This is the front left corner post in the one-piece frame of a benchtop pipetting cabinet. It joins the rails and holds one door spring and one door damper. 150 a year.

Datum: x inward from its outer face, y back from its front face, z up from the floor sheet. The roof sheet lies at z = 899.

- Rails butt on it at x = 40 (y 0 to 40; z 0 to 40, 89 to 149, 839 to 899) and at y = 60 (x 0 to 40; z 109 to 149, 859 to 899).
- M4 cover screws enter the outer face at y = 30, z = 69, 449, 829 and y = 10, z = 166, 615.
- Damper, thread M12 x 1: along y at x = 15, z = 669. It enters from behind to y = 6; its 5 mm rod leaves in front.
- Gas spring boss, spigot 14 mm: inner face, y = 42, z = 734. It takes up to 300 N with the spring compressed, 28 mm inboard.
- The door gasket seals on the front face at x 24 to 34.
- A door magnet pulls on the front face across 1 mm.

The post has to join five rails, hold a damper inside itself and attract a magnet. A sawn steel box tube, 40 x 60 x 4 mm, does all three and welds to the rails.

- **Section:** it fills the corner up to the rail ends. Inside, the damper stops 2 mm short of the front wall.
- **Wall:** 4 mm gives an M4 screw 4/0.7 = 5.7 turns and the damper's fine thread four, so no inserts are needed.
- **Length:** 897 mm, 1 mm short of the floor and roof sheets at each end. The sheets then bear on the rails, not on sawn post ends.
- **Damper holes:** the rear wall is threaded; the front wall has an 8 mm hole for the rod. That hole ends 5 mm outside the gasket, but it opens into the hollow post, and the post's open ends face the chamber through the 1 mm gaps at the sheets. At the roof, the gap is bare for 20 mm of the inner face, from y = 40 to 60, between the rails. With the ends left open, air would pass the gasket this way. So a 3 mm bead of silicone sealant goes along the inner and rear walls of the post's top end, after coating and just before the roof sheet is fitted. The sheet presses it to 1 mm high and about 7 mm wide, which covers the 4 mm wall. The outer and front walls don't face the chamber and need none. The floor sheet covers only y = 42 to 60 of the lower end; the front panel's lip comes under the front 40 mm later, and a set bead would hold it off. So a closed-cell foam plug, 34 x 54 x 25 mm, is pressed into the 32 x 52 mm hollow there, flush with the end, before the floor sheet is fitted. The plug closes the hollow, but not the 1 mm gap under the post or the 2 mm slot between the lip and the floor sheet. Both still let air out of the cabinet; the floor sheet's designer is asked to seal them.
- **Spring:** 300 N x 28 mm = 8.4 N m at the inner face. The boss sits in a 14.1 mm hole through the inner wall only.

The post is drilled and tapped in a jig and powder coated with the frame.

The model, in build123d:

```python
"""Front left upright.

The origin is the middle of the tube, at x = 20, y = 30, z = 449.5 from the brief's datum; the axes point the same way.
"""

from itertools import product as grid
from build123d import *

UP = Rot(0, 0, 0)
FRONT = Rot(90, 0, 0)
REAR = Rot(-90, 0, 0)
RIGHT = Rot(0, 90, 0)
LEFT = Rot(0, -90, 0)
SIDES, OUTWARD = (-1, 1), {-1: LEFT, 1: RIGHT}


def spots(way, xs, ys, zs):
    return [Pos(*point) * way for point in grid(xs, ys, zs)]


def pair(half, middle=0):
    return [middle - half, middle + half]


def both_sides(x, points, facing=1):
    return [Pos(side * x, y, z) * OUTWARD[side * facing] for side in SIDES for y, z in points]


def within(frames, places):
    return [frame * place for frame in frames for place in places]


WIDTH, DEPTH, BOTTOM, TOP = 1420, 745, 46, 960
PANE_T = 5
SURROUND_T, SEAM = 12, 1
SIDE_PANE_Y = (14, 728)
HALF, SKIN_X = WIDTH / 2, WIDTH / 2 - PANE_T
TUBE, TUBE_DEEP, TUBE_WALL, TUBE_R = 40, 60, 4, 6
SHEET_T, ROOF_T = 2, 4
ROOF_Z = TOP - PANE_T - SEAM
FRAME_X, FRAME_Y, FRAME_Z = HALF - SURROUND_T, (30, DEPTH - SHEET_T), (BOTTOM + PANE_T, ROOF_Z - ROOF_T)
INNER_X, MID_Y, MID_Z = FRAME_X - TUBE, sum(FRAME_Y) / 2, sum(FRAME_Z) / 2
FRAME_D, FRAME_H = FRAME_Y[1] - FRAME_Y[0], FRAME_Z[1] - FRAME_Z[0]
UPRIGHT_X = FRAME_X - TUBE / 2
UPRIGHT_Y = pair((FRAME_D - TUBE_DEEP) / 2, MID_Y)
SILL_Z = 200
STRUT_BOSS = (20, 16, 14, 5, 8)
UPRIGHT_AT = {(side, end): Pos(side * UPRIGHT_X, UPRIGHT_Y[end], MID_Z) for side in SIDES for end in (0, 1)}
TRAY_Y, TRAY_Z = FRAME_Y[1] - TUBE_DEEP, (220, 519)
PANE_SCREW_Z = (217, 666)
PANE_SCREWS = both_sides(HALF, [*grid([40], PANE_SCREW_Z), *grid(pair(195, sum(SIDE_PANE_Y) / 2), [921])])
SURROUND_SCREWS = both_sides(SKIN_X - 3.5, list(grid(UPRIGHT_Y, (120, 500, 880))))
BACK_SCREWS = spots(REAR, pair(UPRIGHT_X + 10), [DEPTH], PANE_SCREW_Z) + spots(REAR, pair(300), [DEPTH], pair((FRAME_H - TUBE) / 2, MID_Z))
TRAY_SCREWS = spots(FRONT, pair(UPRIGHT_X), [TRAY_Y - SHEET_T], pair(120, sum(TRAY_Z) / 2))
FRAME_BALL = (72, 785)
STRUT_BOSSES = both_sides(INNER_X, [FRAME_BALL], -1)
DAMPER_D = 12
DAMPERS = spots(REAR, pair(UPRIGHT_X + 5), [FRAME_Y[0] + TUBE_DEEP], [720])
INTERLOCK_AT = Pos(INNER_X, 54, 300) * LEFT
INTERLOCK_SCREWS = spots(UP, pair(30), [0], [13])
DECK_T = 10
PAD = (50, 24, 6)
DECK_Z = SILL_Z + PAD[2] + DECK_T
EARTH_SCREWS = [Pos(-INNER_X, UPRIGHT_Y[1], 340) * RIGHT, Pos(-500, TRAY_Y + 12, DECK_Z)]  # frame and deck


def disc(d, z0, z1, mode=Mode.ADD):
    with Locations((0, 0, (z0 + z1) / 2)):
        Cylinder(d / 2, abs(z1 - z0), mode=mode)


def holes(places, d, depth, origin=Pos(), above=0):
    """Holes down each place's axis; origin is where the piece stands among these places."""
    with Locations(*[origin.inverse() * place for place in places]):
        disc(d, -depth, above, Mode.SUBTRACT)


def patch(us, vs, radius=0, mode=Mode.ADD):
    with Locations((sum(us) / 2, sum(vs) / 2)):
        size = abs(us[1] - us[0]), abs(vs[1] - vs[0])
        RectangleRounded(*size, radius, mode=mode) if radius else Rectangle(*size, mode=mode)


def box_tube(plane, w, h, length, wall=TUBE_WALL, radius=TUBE_R):
    with BuildSketch(plane) as ring:
        patch(pair(w / 2), pair(h / 2), radius)
        patch(pair(w / 2 - wall), pair(h / 2 - wall), max(radius - wall, 0), Mode.SUBTRACT)
    extrude(ring.sketch, length / 2, both=True)


side = -1
end = 0

at = UPRIGHT_AT[side, end]
with BuildPart() as upright:
    box_tube(Plane.XY, TUBE, TUBE_DEEP, FRAME_H - 2 * SEAM)  # at assembly the top end gets a bead of sealant, the lower end a foam plug
    holes(PANE_SCREWS + SURROUND_SCREWS + BACK_SCREWS + TRAY_SCREWS + within([INTERLOCK_AT], INTERLOCK_SCREWS), 4, 20, at)
    holes(EARTH_SCREWS, 4, 8, at)
    holes(STRUT_BOSSES, STRUT_BOSS[2] + 0.1, 5, at)
    holes(DAMPERS, DAMPER_D, 5, at)
    holes(DAMPERS, 8, TUBE_DEEP, at)

result = upright.part
```
